- Joins the back of a small display to the circuit board behind it and cushions the display.
- Datum: middle of the display's back; x right and z up as seen from the front.
- Display: back 31.5 wide and 33.7 high, flat.
- Board: parallel to it, 0.7 mm behind, bare on this side except for solder joints.
- Keep clear of the joints of a socket at the left: their inner ends are at x -13.5, z ±4.3.
- The parts are pushed together by hand, and a repairer must be able to part them.
- Load: a light rearward push from foam in front of the display.
- Rooms up to 35 °C. Yearly need: 50,000.

A rigid adhesive would carry the board's unevenness into the display, so this is foam with adhesive on both sides. At 0.8 mm it is 0.1 thicker than the gap, which makes sure that both faces touch without pressing hard on the display.

A 27 mm square covers most of the display's back and spreads the push. Centred, its left edge would come within 0.05 mm of the socket's joints. It is therefore stuck on 1 mm to the right: its edges lie at x -12.5 and 14.5, 1 mm clear of the solder and still 1.25 inside the display's right edge.

The corners are rounded 1 mm. The piece is die cut from sheet. Display and board are both stiff and can't be peeled apart, so for repair a thin thread is drawn down through the gap to cut the foam, and its remains are then peeled off.

The part in CadQuery (millimetres):

```python
"""Display tape, drawn flat. The origin is the middle of its front face, y is up and z points to the board.
On the display's back, that middle lies at x 1, z 0."""

import cadquery as cq

TAPE_SIDE = 27
TAPE_T = 0.8
CORNER_R = 1

result = (
    cq.Workplane("XY")
    .rect(TAPE_SIDE, TAPE_SIDE)
    .extrude(TAPE_T)
    .edges("|Z")
    .fillet(CORNER_R)
)
```
